Four of these hold a motor's laminated stator in line with its two end brackets, 16,000 a year. Taking the stack's front face as zero, the sheets run to 144 mm, give or take 0.25, and each has a 9.95 mm hole at 86 mm from the motor's axis. Each bracket has a 6 mm H7 hole in line with it, 11 mm deep, with a small countersink. The four together must centre the parts, carry 80 N m from the sheets to the brackets and connect every sheet electrically to both. Separate bolts clamp the brackets on the stack, and nothing may take that clamping force away from the sheets.

At 86 mm radius, 80 N m shared by four is 233 N each. A 6 mm dowel sees about 8 MPa, so soft C10C is strong enough, and it forms cold without chips. The body is 10 mm across for a 9.95 mm hole; a straight knurl rolled on it bites into each sheet and makes the electrical contact.

Both ends are extruded down and ground to 6.01 mm, a light press fit in the brackets. They reach 8 mm beyond the stack, for 160 mm overall. The thick body is only 143 mm long, so its shoulders lie 0.5 mm inside each face. Even a stack at its shortest, 143.75 mm, is still clamped on its sheets. Chamfers of 0.5 mm lead in the tips and the body.

The part in OpenSCAD (millimetres):

```openscad
// Spacer rod. Tight in every sheet and in both brackets: it centres the stack and bonds each sheet to earth.

$fn = 96;

LEAD_IN = 0.5;
LAMINATION_T = 0.5;
LAMINATIONS = 288;
STACK_L = LAMINATIONS * LAMINATION_T;
ROD_D = 10;  // over the crests of the straight knurl, which is not drawn: the solid's body is smooth
ROD_END_D = 6;
ROD_END_L = 8;
DOWEL_PRESS = 0.01;
ROD_SHORT = 0.5;  // each shoulder stays inside the stack, so that the tie bolts clamp the sheets

// (radius, z) from the tip of the front dowel to the knurled body.
function rod_end(end = (ROD_END_D + DOWEL_PRESS) / 2, c = LEAD_IN) = [
    [end - c, -ROD_END_L],
    [end, c - ROD_END_L],
    [end, ROD_SHORT],
    [ROD_D / 2 - c, ROD_SHORT],
    [ROD_D / 2, ROD_SHORT + c]
];

half = concat([[0, -ROD_END_L]], rod_end());

rotate_extrude()
    polygon(concat(
        half,
        [for (i = [len(half) - 1 : -1 : 0]) [half[i][0], STACK_L - half[i][1]]]
    ));
```
